- Holds the air duct of a thermal cycler, with the heat sink and lid on top of it, above the power supply.
- Measured from the chassis floor, the centre line and the duct's front face.
- Duct: underside at 72 mm, side walls 1.5 mm thick between x = 64.8 and 66.3 on both sides. It has 3.4 mm holes at (±43, 8) and (±43, 158), reached only from above.
- Chassis: M3 threads at (±76, 28) and (±76, 158).
- Power supply on the floor: 124 mm wide, 41 mm high, longer than the duct's hole pattern at both ends, with its fan and vents on top. It is fitted first.
- The Ethernet module's cable runs along the right side at a height of 53.5 mm and needs tying at y = 38 and 118.
- Earth nuts occupy the floor beyond x = -86.
- Load: at most 11 kg plus a 50 N push, 158 N in all.
- Dry, inside the housing. 2,000 a year.

This part has to bridge a power supply that is already in place, so it is a hat section, open below and at both ends. It is laser cut and bent from 1.5 mm galvanised steel.

The upright walls stand exactly under the duct's walls. The load of 158 N then runs straight down, about 79 N a side, and hardly bends the top. The walls are 129.6 mm apart inside, which leaves 2.8 mm on each side of the supply. Between the supply's vents and the sheet above there are 29.5 mm for air.

The feet turn outward, so their screws can be driven from above beside the walls. The duct's screws also come from above, but nobody can hold a nut beneath them, so the top has four 4.2 mm holes for pressed-in nuts.

Two pairs of slots in the right wall take the ties for the Ethernet module's cable.

The part in OpenSCAD (millimetres):

```openscad
/* Stand. The chassis floor lies at z = 16.5, the centre line at x = 0 and the duct's front face at y = -8. */

$fn = 96;

eps = 0.1;
LIGHT = 1.5;
M3_CLEAR = 3.4;
CLINCH_HOLE = 4.2;
FLOOR = 16.5;
DUCT_HALF = 64.8;
DUCT_FLOOR = 88.5;
DUCT_FRONT = -8;
STAND_SCREWS = [for (x = [-76, 76], y = [20, 150]) [x, y]];
DUCT_SCREWS = [for (x = [-43, 43], y = [0, 150]) [x, y]];
STAND_TIES = [[110, 70], [30, 70]];

x = DUCT_HALF;
foot = DUCT_HALF + 18;

function arc(centre, r, from, to, steps = 24) =
    [for (i = [0 : steps])
        let (a = from + (to - from) * i / steps)
        centre + r * [cos(a), sin(a)]];

// A front view, drawn in x and z, from y0 to y1.
module along(y0, y1) {
    translate([0, y1, 0])
        rotate([90, 0, 0])
            linear_extrude(y1 - y0)
                children();
}

// Half of the section of the bent sheet, from the middle of the top to the end of the foot.
module half_section() {
    top_bend = [x - LIGHT, DUCT_FLOOR - 2 * LIGHT];
    foot_bend = [x + 2 * LIGHT, FLOOR + 2 * LIGHT];
    polygon(concat(
        [[0, DUCT_FLOOR]],
        arc(top_bend, 2 * LIGHT, 90, 0),
        arc(foot_bend, LIGHT, 180, 270),
        [[foot, FLOOR + LIGHT], [foot, FLOOR]],
        arc(foot_bend, 2 * LIGHT, 270, 180),
        arc(top_bend, LIGHT, 0, 90),
        [[0, DUCT_FLOOR - LIGHT]]
    ));
}

// Two slots, with a bar between them for a cable tie; the wires run along y unless it is turned.
module tie_slots(at, turn = 0) {
    for (place = at)
        translate(place)
            rotate(turn)
                for (side = [-4, 4])
                    translate([side, 0])
                        offset(r = 1)
                            square([1, 4], center = true);
}

module holes(at, d, z) {
    for (place = at)
        translate([place[0], place[1], z - eps])
            cylinder(d = d, h = LIGHT + 2 * eps);
}

module stand() {
    difference() {
        along(DUCT_FRONT + 2, 158) {
            half_section();
            mirror([1, 0]) half_section();
        }
        holes(STAND_SCREWS, M3_CLEAR, FLOOR);
        holes(DUCT_SCREWS, CLINCH_HOLE, DUCT_FLOOR - LIGHT);
        translate([x - eps, 0, 0])
            rotate([90, 0, 90])
                linear_extrude(LIGHT + 2 * eps)
                    tie_slots(STAND_TIES, 90);
    }
}

stand();
```
